A drone's compass, about 40 g with its holder, stands on a carbon tube 106 mm above a printed roof, and this foot joins tube to roof. With the datum on the roof's upper face at the tube's axis, the 5.4 mm roof has an 11.4 mm hole, three 2.7 mm holes, 120 degrees apart, for M2.5 screws from below on a 16.5 mm circle, the first of them facing forward, and 6 mm of free room beneath. The roof's flat ends 6 mm behind the axis, where a 45 degree bevel falls away. The tube is 8 mm across with a 2.6 mm cross hole 14.3 mm from its lower end; a screw through that hole, from the rear, must fix the compass's heading, so nothing here may be magnetic except small screws. Quantity is 150 a year, outdoors.

Heading and uprightness matter more than strength here. The foot is turned from 6061-T6, which is non-magnetic and takes a thread, and is then anodised.

An 11 mm spigot passes down through the roof, so the tube's socket can be 16.5 mm deep while only 9.5 mm stands above. With an 8.1 mm bore, the tube can lean no more than 0.1 / 16.5 rad, or 0.35 degrees, before it is bonded.

The flange is 22 mm across and 2.6 thick, with three tapped M2.5 holes. Its rear 5 mm overhang the roof's bevel, but the rear screws stand at least 1.9 mm inside the edge of the flat and draw the flange down on it. A groove turned down to 13 mm lies just above it, so these holes run out into the open and can be tapped right through.

The collar above the groove holds the tapped cross hole, 7.3 mm above the roof. It is drilled opposite the forward flange hole, so the roof's screws set the direction of north. With equally spaced flange holes the foot would also go on 120 degrees wrong, either way, and the compass with it. The rear left hole therefore stands 110 degrees from the forward one, not 120. That shifts it by 1.4 mm, far more than the screws' play, and the foot fits one way only. The roof's designer is asked to move the roof's rear left hole likewise, from 120 to 110 degrees on the same circle; without that, the third screw doesn't go in.

The model, in FreeCAD:

```python
"""Mast foot."""

import math
import FreeCAD as App
import Part
from FreeCAD import Vector

MAST_BORE = 8.1
FOOT_D, FOOT_WAIST, FOOT_FLANGE, FOOT_GROOVE, FOOT_H = 22, 13, 2.6, 2.5, 9.5
FOOT_PILOT, FOOT_PCD, FOOT_FLOOR = (11, 8.5), 16.5, -7  # the socket reaches down through the roof
FOOT_SET_Z = (FOOT_FLANGE + FOOT_GROOVE + FOOT_H) / 2
EDGE = 0.5


def turned(points, angle):
    c, s = math.cos(math.radians(angle)), math.sin(math.radians(angle))
    return [(x * c - y * s, x * s + y * c) for x, y in points]


FOOT_HOLES = [turned([(FOOT_PCD / 2, 0)], a)[0] for a in (0, 110, 240)]  # unequally spaced, so that the foot fits one way only; the roof's rear left hole must move likewise

r, collar = FOOT_D / 2, FOOT_FLANGE + FOOT_GROOVE
pilot_r, pilot_z = FOOT_PILOT[0] / 2, -FOOT_PILOT[1]
bore_r = MAST_BORE / 2

# half section, with the chamfers and the mast's socket
profile = [
    (0, pilot_z), (pilot_r - EDGE, pilot_z), (pilot_r, pilot_z + EDGE), (pilot_r, 0),
    (r - EDGE, 0), (r, EDGE), (r, FOOT_FLANGE), (FOOT_WAIST / 2, FOOT_FLANGE),
    (FOOT_WAIST / 2, collar), (r, collar), (r, FOOT_H - EDGE), (r - EDGE, FOOT_H),
    (bore_r + EDGE, FOOT_H), (bore_r, FOOT_H - EDGE), (bore_r, FOOT_FLOOR), (0, FOOT_FLOOR),
]
wire = Part.makePolygon([Vector(x, 0, z) for x, z in profile + profile[:1]])
foot = Part.Face(wire).revolve(Vector(0, 0, 0), Vector(0, 0, 1), 360)

# screw holes in the flange
holes = [Part.makeCylinder(2.5 / 2, FOOT_FLANGE, Vector(x, y, 0)) for x, y in FOOT_HOLES]
# set screw, from the socket out through the collar
holes.append(Part.makeCylinder(2.5 / 2, r + 1, Vector(0, 0, FOOT_SET_Z), Vector(-1, 0, 0)))

result = foot.cut(holes)
Part.show(result)
```
